- Ties the tops of two blocks that carry a swinging door, one at each end of the hinge, so that neither can tip on its own screws.
- Datum: midway between the blocks, on the hinge line; x along the hinge.
- The blocks' flat tops are 14 mm above the hinge axis. Each has two M3 threads, at x = ±81.2, y = -6.7 and 2.8, 5.6 deep.
- Clamps stand at x = ±86.2 and must not be touched.
- It swings with the door through 90 degrees. The chamber wall is 25.4 mm from the axis.
- The bearings, not this part, must decide how the two blocks line up.
- Under full air the undriven block lags the driven one by about 0.4 degrees.
- Yearly need: 120.

This is a light tie, so I cut it from 3.2 aluminium flat bar and leave both faces as they come. It is 171.6 long, which leaves 0.4 to each clamp, and 17 wide, growing to 19.5 at the ends.

The holes are 3.4 for M3. That play lets the fitter tighten the screws with both shafts in their bearings, so the bar takes up the blocks' positions and doesn't force them.

When the undriven end lags 0.4 degrees, its top shifts about 0.1 mm sideways. Over 162 mm between the screws that bends the bar to about 15 MPa, which is nothing for 6061-T6. With button heads on top it stays within 21 mm of the axis, over 4 mm clear of the wall as it swings. The bar is taped to a spoil board, drilled and cut round in one holding, then nickel plated.

CAD program (build123d, mm):

```python
"""Carrier bar. z = 0 is its underside, on the blocks' tops, 14 above the hinge line."""

from build123d import *

CLEAR = {3: 3.4, 4: 4.5, 5: 5.5}
PLATE_L = 228.6
PLATE_END = PLATE_L / 2
BLOCK_T = 9.5
BLOCK_IN = PLATE_END - BLOCK_T      # inner face of the hinge's bearing block, beyond the clamp
RIM_T = 1.5
THRUST_T = 3
END_PLAY = 0.2
CLAMP_OUT = BLOCK_IN - RIM_T - THRUST_T - END_PLAY / 2
HUB_W, CHEEK_T = 11.5, 2.5
CLAMP_IN = CLAMP_OUT - HUB_W - CHEEK_T
ARM_T = 10
ARM_IN = CLAMP_IN - ARM_T
ARM_MID = ARM_IN + ARM_T / 2
CARRIER_T, CARRIER_FRONT, CARRIER_BACK, TAB_BACK, TAB_L = 3.2, -10.5, 6.5, 9, 10.5
CARRIER_GAP = 0.4                                           # between each clamp and the end of the bar
CARRIER_END = CLAMP_IN - CARRIER_GAP
CARRIER_R = 2.2                                             # the inside corners keep the cutter's radius
CARRIER_OUTLINE = [(-CARRIER_END, CARRIER_FRONT), (CARRIER_END, CARRIER_FRONT), (CARRIER_END, TAB_BACK), (CARRIER_END - TAB_L, TAB_BACK), (CARRIER_END - TAB_L, CARRIER_BACK, CARRIER_R),
                   (TAB_L - CARRIER_END, CARRIER_BACK, CARRIER_R), (TAB_L - CARRIER_END, TAB_BACK), (-CARRIER_END, TAB_BACK)]
CARRIER_SCREW_YS = (-6.7, 2.8)
CARRIER_HOLES = [(k * ARM_MID, y) for k in (-1, 1) for y in CARRIER_SCREW_YS]


def outline(corners, plane=Plane.XY):
    """A closed outline through corners (u, v), or (u, v, radius) where one is rounded."""
    with BuildSketch(plane) as sketch:
        Polygon(*[c[:2] for c in corners], align=None)
        for c in corners:
            if len(c) > 2:
                fillet(sketch.vertices().sort_by_distance((c[0], c[1], 0))[0], c[2])
    return sketch.sketch


with BuildPart() as bar:
    extrude(outline(CARRIER_OUTLINE), CARRIER_T)
    with Locations(*CARRIER_HOLES):
        Hole(CLEAR[3] / 2)

result = bar.part
```
